- Holds a thickness probe over a boiler tube, with a roller before and behind it.
- Datum: the probe's axis and the carrier's underside, 12 mm above the tube's crown. The tube runs along y.
- Probe: a plain cylinder 30 mm across, to be set in height and locked.
- Two guide rods, 15 mm across, stand at x ±29 on the face at z 16; M6 threads in their feet.
- A skid shoe, 60 mm across, hangs below; M4 threads at (17, −16) and (−17, 16).
- Rollers: 40 mm across, centred on x 0 at y ±53, z 8, each on a shoulder screw 10 × 30 mm with an M8 thread.
- Springs press down with up to 50 N in all.
- 40 a year.

All the interfaces lie in one flat layer, so I mill the carrier from 16 mm plate and drill the edge holes afterwards. That thickness leaves 4 mm above and below the rollers' M8 threads, which run in from the side. The load is small, and 6061 carries it easily.

A 48 mm hub surrounds the probe's 30.1 mm bore. An M5 set screw through its wall locks the probe at any height. A 20 mm bar across the hub takes the rods, with screw heads sunk 6.5 mm into the underside to clear the shoe.

Each roller hangs on one arm, 16 mm wide, on opposite sides of the tube. With one side open, a roller comes off by its single screw. The arms also give the shoe's screws their metal, where hub and arm meet. Inner corners are rounded by 5.5 mm for the cutter.

The part in FreeCAD (millimetres):

```python
"""Probe carrier. A hub for the probe, a bar for the two rods, and an arm for each roller."""

import math
import FreeCAD as App
import Part
from FreeCAD import Vector

CLEARANCE = {2: 2.4, 2.5: 2.9, 3: 3.4, 4: 4.5, 5: 5.5, 6: 6.6, 8: 9}
HEAD = {2: 3.8, 2.5: 4.5, 3: 5.5, 4: 7, 5: 8.5, 6: 10}
UP = Vector(0, 0, 1)
DOWN = Vector(0, 0, -1)
PROBE_D = 30
SHOE_SCREW = (17, 16)
CARRIER_T, CARRIER_Z, CARRIER_HUB, CARRIER_BAR, CARRIER_ARM, PROBE_SCREW_ANGLE = 16, 12, 48, 20, (16, 63), 55
CARRIER_FILLET = 5.5
ROD_X = 29
SHOULDER_SCREW = {"length": 30, "m": 8}
PROBE_ROLLER_D = 40
PROBE_ROLLER_Y = 53


def polar(r, angle, z=0):
    return Vector(r * math.cos(math.radians(angle)), r * math.sin(math.radians(angle)), z)


def clear(points, m, depth, along=DOWN, seat=0):
    """Clearance holes, counterbored to the depth of seat."""
    cutters = []
    for p in points:
        cutters.append(Part.makeCylinder(CLEARANCE[m] / 2, depth, p, along))
        cutters.append(Part.makeCylinder((HEAD[m] + 0.5) / 2, seat, p, along))
    return cutters


def tapped(points, m, length, along=DOWN):
    """Tapped through holes, at the thread's outer diameter."""
    return [Part.makeCylinder(m / 2, length, p, along) for p in points]


def line(p, q):
    return Part.LineSegment(p, q).toShape()


def arc(p, q, r):
    return Part.Arc(p, q, r).toShape()


def fillet(start, end, centre):
    """The short arc from start to end."""
    middle = (start - centre) + (end - centre)
    middle.normalize()
    return arc(start, centre + middle * CARRIER_FILLET, end)


SHOE_SCREWS = [(s * SHOE_SCREW[0], -s * SHOE_SCREW[1]) for s in (1, -1)]
# The probe's screw hole starts 1 mm outside the hub
CARRIER_HOLES = {
    "rods": clear([Vector(x, 0, 0) for x in (-ROD_X, ROD_X)], 6, CARRIER_T, UP, seat=6.5),
    "shoe": clear([Vector(*p, CARRIER_T) for p in SHOE_SCREWS], 4, CARRIER_T, seat=6),
    "probe": tapped([polar(CARRIER_HUB / 2 + 1, PROBE_SCREW_ANGLE, CARRIER_T / 2)], 5,
                    (CARRIER_HUB - PROBE_D) / 2 + 0.5 + 1, polar(-1, PROBE_SCREW_ANGLE)),
    "rollers": [h for s in (1, -1) for h in tapped(
        [Vector(-s * SHOULDER_SCREW["length"] / 2, s * PROBE_ROLLER_Y, PROBE_ROLLER_D / 2 - CARRIER_Z)],
        SHOULDER_SCREW["m"], CARRIER_ARM[0], Vector(-s, 0, 0))],
}

hub_r = CARRIER_HUB / 2
bar_r = CARRIER_BAR / 2
inner_x = SHOULDER_SCREW["length"] / 2
outer_x = inner_x + CARRIER_ARM[0]
arm_y = -CARRIER_ARM[1]
bar_end = Vector(ROD_X, 0, 0)

# Fillet centres: hub to arm, arm to bar end, bar to hub
hub_reach = hub_r + CARRIER_FILLET
bar_reach = bar_r + CARRIER_FILLET
x = inner_x - CARRIER_FILLET
hub_arm = Vector(x, -math.sqrt(hub_reach**2 - x**2), 0)
x = outer_x + CARRIER_FILLET
arm_bar = Vector(x, -math.sqrt(bar_reach**2 - (x - ROD_X)**2), 0)
bar_hub = Vector(math.sqrt(hub_reach**2 - bar_reach**2), bar_reach, 0)

# Half of the outline, counterclockwise from the hub; the other half is the same, turned by 180 degrees
p0 = hub_arm * (hub_r / hub_reach)
p1 = Vector(inner_x, hub_arm.y, 0)
p2 = Vector(inner_x, arm_y, 0)
p3 = Vector(outer_x, arm_y, 0)
p4 = Vector(outer_x, arm_bar.y, 0)
p5 = bar_end + (arm_bar - bar_end) * (bar_r / bar_reach)
p6 = Vector(ROD_X, bar_r, 0)
p7 = Vector(bar_hub.x, bar_r, 0)
p8 = bar_hub * (hub_r / hub_reach)
half = [
    fillet(p0, p1, hub_arm),
    line(p1, p2),
    line(p2, p3),
    line(p3, p4),
    fillet(p4, p5, arm_bar),
    arc(p5, Vector(ROD_X + bar_r, 0, 0), p6),
    line(p6, p7),
    fillet(p7, p8, bar_hub),
    arc(p8, Vector(0, hub_r, 0), p0 * -1),
]
outline = Part.Wire(half + [e.rotated(Vector(0, 0, 0), UP, 180) for e in half])

part = Part.Face(outline).extrude(UP * CARRIER_T)
part = part.cut(Part.makeCylinder((PROBE_D + 0.1) / 2, CARRIER_T))
part = part.cut([h for group in CARRIER_HOLES.values() for h in group])

result = part
Part.show(result)
```
